- The shroud round a model submarine's rotor. It also holds the shaft's aft bearing and keeps the blades off pool walls.
- Datum: the tail cone's end face, on the shaft's axis; distances run aft.
- Tail cone: 16.6 mm across at its end, with a socket 12.5 mm wide that is straight for 7 mm and then widens into the hollow cone.
- Rotor: 44.4 mm across, from 13.3 to 24.8 mm. The shaft's tip ends at 30.5 mm. Tip clearance should stay under 1 mm.
- Bearing bush: knurled, 8.04 mm, 20 mm long; its flange, 11 x 1 mm, has its aft face at 12.5 mm.
- Loads: thrust both ways, about 10 N (14 W in the jet), and 0.045 N m of swirl.
- Flooded with fresh or pool water; bumps against walls.
- 1,000 a year.

Shroud, vanes and bearing hub are one ABS moulding, so the bore and the bush share one axis. Separate pieces would add their errors to the tip clearance.

The bore runs from 45.3 mm at the throat to 46.1 mm at the exit. That is draft for the mould, and it leaves 0.6 to 0.8 mm at the blade tips. The shroud reaches 31 mm aft, past the shaft's tip, so a wall meets plastic first.

Five vanes carry the shroud on the hub. They thin from 1.8 mm forward to 0.9 mm aft, which lets the aft side of the mould draw off them. The rotor's thrust goes from the bush through the hub into the cone, past the vanes. They take the water's pull on the shroud, which is only a part of the 10 N and so under 2 N each, the swirl, at most 0.6 N each at 15 mm from the axis, and the bumps.

The hub ends in a 12.4 mm spigot for the cone's socket, with 0.05 mm all round for glue. The bush's 8 mm seat passes right through and leaves 2.2 mm of wall in the spigot. It is reamed after moulding, because the bush is a press fit.

CAD program (build123d, mm):

```python
"""Duct. Here x runs forward from its exit; the brief's datum, the tail cone's end face, lies at x = 31."""

from math import sqrt
from build123d import *

HULL_R = 55
RING_X = 345  # the tail cone's fore end
TAIL_END, TAIL_ARC, TAIL_CREST = 31, 1160, 357  # the tail is one arc of this radius
GLUE_GAP = 0.1
LEAD_IN = 0.5
DUCT_OUTSIDE = ((0, 24), (14, 26.1), (TAIL_END, 27.1))
DUCT_LIP, DUCT_EXIT_R, DUCT_THROAT_R = (36, 25.8), 23.05, 22.65
HUB_X, HUB_AFT_R, SOCKET_R, SOCKET_L = 19.5, 6.8, 6.25, 8
VANES, VANE_T = 5, (0.9, 1.8)
BUSH_D = 8
STATOR_BUSH_L = 20
LOW = (Align.CENTER, Align.CENTER, Align.MIN)


def tail_r(x, inset=0):
    """The tail cone's radius at station x, inset under its skin."""
    return HULL_R - sqrt(TAIL_ARC**2 - (RING_X - TAIL_CREST) ** 2) + sqrt((TAIL_ARC - inset) ** 2 - (x - TAIL_CREST) ** 2)


def duct_body():
    """The duct with its stator, before the bush's seat is made."""
    with BuildPart() as duct:
        with BuildSketch(Plane.YZ.offset(HUB_X + 0.5)) as trailing:
            Rectangle(VANE_T[0], DUCT_THROAT_R + 1, align=(Align.CENTER, Align.MIN))
        with BuildSketch(Plane.YZ.offset(TAIL_END)) as leading:
            Rectangle(VANE_T[1], DUCT_THROAT_R + 1.2, align=(Align.CENTER, Align.MIN))
        vane = loft(ruled=True)
        for k in range(1, VANES):
            add(vane.rotate(Axis.X, k * 360 / VANES))
        with BuildSketch():
            with BuildLine():
                outside = ThreePointArc(*DUCT_OUTSIDE)
                nose_x, nose_r = DUCT_LIP
                lip = TangentArc(outside @ 1, (nose_x - 0.3, nose_r + 0.6), tangent=(1, -0.015))
                mouth = TangentArc((TAIL_END, DUCT_THROAT_R), (nose_x - 0.2, nose_r - 0.8), tangent=(1, 0.015))
                ThreePointArc(lip @ 1, (nose_x + 0.2, nose_r - 0.1), mouth @ 1)
                Polyline(outside @ 0, (0, DUCT_EXIT_R), mouth @ 0)
            make_face()
            spigot_r, spigot_x = SOCKET_R - GLUE_GAP / 2, TAIL_END + SOCKET_L
            Polygon((HUB_X, 0), (spigot_x, 0), (spigot_x, spigot_r - LEAD_IN), (spigot_x - LEAD_IN, spigot_r - 0.07), (TAIL_END, spigot_r), (TAIL_END, tail_r(TAIL_END)), (HUB_X, HUB_AFT_R), align=None)
        revolve(axis=Axis.X)
    return duct.part


with BuildPart() as duct:
    add(duct_body())
    with Locations(Plane.YZ.offset(HUB_X)):
        Cylinder(BUSH_D / 2, STATOR_BUSH_L, align=LOW, mode=Mode.SUBTRACT)

result = duct.part
```
